We need the tail fin of a shark-shaped robot about 0.8 m long. Sizes are in mm from the fin's upright hinge axis at mid-height.
- It should look like a shark's: forked, with the upper lobe longer.
- It is fixed to a metal web, 22 wide and 58 high, whose rear face is 27 behind the axis. The web is flat over its middle 46; bends of radius 6 round its upper and lower edges. Two M3 screws come through the web from the front, at 14 above and below the middle, and reach 5 mm beyond it.
- The tail body ends 23 behind the axis. Within 30 above and below the middle it is cut back to 8 behind the axis, where it is 47 wide, to let web and stem swing. The fin swings ±42° against it.
- It may reach 175 behind the axis, so that the robot stays within its length.
- Peak side load: 15 N at the rear edge.
- It is fully under water, at times chlorinated, and gets knocked against pool walls.
- The screws are undone to change fins. Ten a year.

A flat plate would be the cheapest fin, but it has no place for the screws and a poor shape at the root. I print fin and stem as one piece in PA12, which is tough enough for knocks and needs no mould for ten a year.

The fin is 141 mm high. Its upper lobe sweeps back to 156 mm from the axis, the lower one to about 132. The sections are up to 8.5 mm thick in the middle and thin out toward the lobes' ends, with rounded edges.

An oval stem begins at the web, 24 mm wide and 58 high, and runs out into the fin's sides. It carries the load from the web into the fin, whose own leading edge begins at least 9 mm behind it. Two blind holes take brass inserts, since screws are undone to change fins and would wear a thread in nylon.

The side load tips the stem about the web's edge, 11 mm from the screws: 15 × 129 / 11 = 176 N, or 88 N for each insert.

The part in CadQuery (millimetres):

```python
"""Tail fin."""

import math
import cadquery as cq

SIDES = (-1, 1)  # below, above
INSERT_D = 4
INSERT_HOLE = 6.5
FIN_EDGE = 0.8  # half thickness at the fins' edges
FIN_ROWS = [(-73, 108, 122, 2.5), (-69, 95, 129, 3.5), (-60, 82, 132, 4.5), (-47, 64, 132, 6), (-35, 47, 126, 7), (-20, 38, 121, 8), (0, 36, 120, 8.5),
            (18, 44, 121, 8), (34, 69, 129, 6.5), (45, 80, 137, 5.5), (55, 92, 145, 4.5), (63, 108, 151, 3.5), (68, 136, 156, 2.5)]
STEM_ROWS = [(27, 12, -29, 29), (42, 11, -30, 25), (62, 8, -27, 21), (82, 5, -18, 14), (98, 2, -6, 6)]  # from the joint's axis
STEM_SCREWS = 28
FIN_FORK_REACH = STEM_ROWS[0][0]


def smooth(rows, count):
    """Rows at even steps, on curves that pass through the given ones and never overshoot them."""
    steps = [math.hypot(b[0] - a[0], max(abs(v - u) for u, v in zip(a[1:], b[1:]))) for a, b in zip(rows, rows[1:])]
    rates = [[(v - u) / h for u, v in zip(a, b)] for a, b, h in zip(rows, rows[1:], steps)]
    slopes = [rates[0], *([2 * p * q / (p + q) if p * q > 0 else 0 for p, q in zip(a, b)] for a, b in zip(rates, rates[1:])), rates[-1]]
    out = []
    for i in range(count):
        s, k = i * sum(steps) / (count - 1), 0
        while k < len(steps) - 1 and s > steps[k]:
            s, k = s - steps[k], k + 1
        t, h = s / steps[k], steps[k]
        out.append([(1 + 2 * t) * (1 - t) ** 2 * a + t * (1 - t) ** 2 * h * p + t * t * (3 - 2 * t) * b + t * t * (t - 1) * h * q
                    for a, b, p, q in zip(rows[k], rows[k + 1], slopes[k], slopes[k + 1])])
    return out


def ovals(rows, count):
    """Upright ellipses across x through rows (station, half width, belly, back)."""
    wires = []
    for x, half, low, high in smooth(rows, count):
        plane = cq.Plane(origin=(x, 0, (low + high) / 2), xDir=(0, 0, -1), normal=(1, 0, 0))
        wires.append(cq.Workplane(plane).ellipse((high - low) / 2, half).val())
    return wires


def foils(rows, count):
    """Level fin sections through rows (height, leading edge, trailing edge, thickness)."""
    wires = []
    for z, lead, trail, thick in smooth(rows, count):
        a, b, middle = lead + FIN_EDGE, trail - FIN_EDGE, (lead + trail) / 2
        foil = (
            cq.Workplane("XY", origin=(0, 0, z))
            .moveTo(a, -FIN_EDGE)
            .threePointArc((middle, -thick / 2), (b, -FIN_EDGE))
            .threePointArc((trail, 0), (b, FIN_EDGE))
            .threePointArc((middle, thick / 2), (a, FIN_EDGE))
            .threePointArc((lead, 0), (a, -FIN_EDGE))
            .close()
        )
        wires.append(foil.val())
    return wires


STEM_SPOTS = [(0, s * STEM_SCREWS / 2) for s in SIDES]

blade = cq.Workplane(obj=cq.Solid.makeLoft(foils(FIN_ROWS, 24)))
stem = cq.Workplane(obj=cq.Solid.makeLoft(ovals(STEM_ROWS, 8)))
inserts = (
    cq.Workplane("YZ")
    .workplane(offset=FIN_FORK_REACH)
    .pushPoints(STEM_SPOTS)
    .circle(INSERT_D / 2)
    .extrude(INSERT_HOLE + 1)
)

result = blade.union(stem).cut(inserts)
```
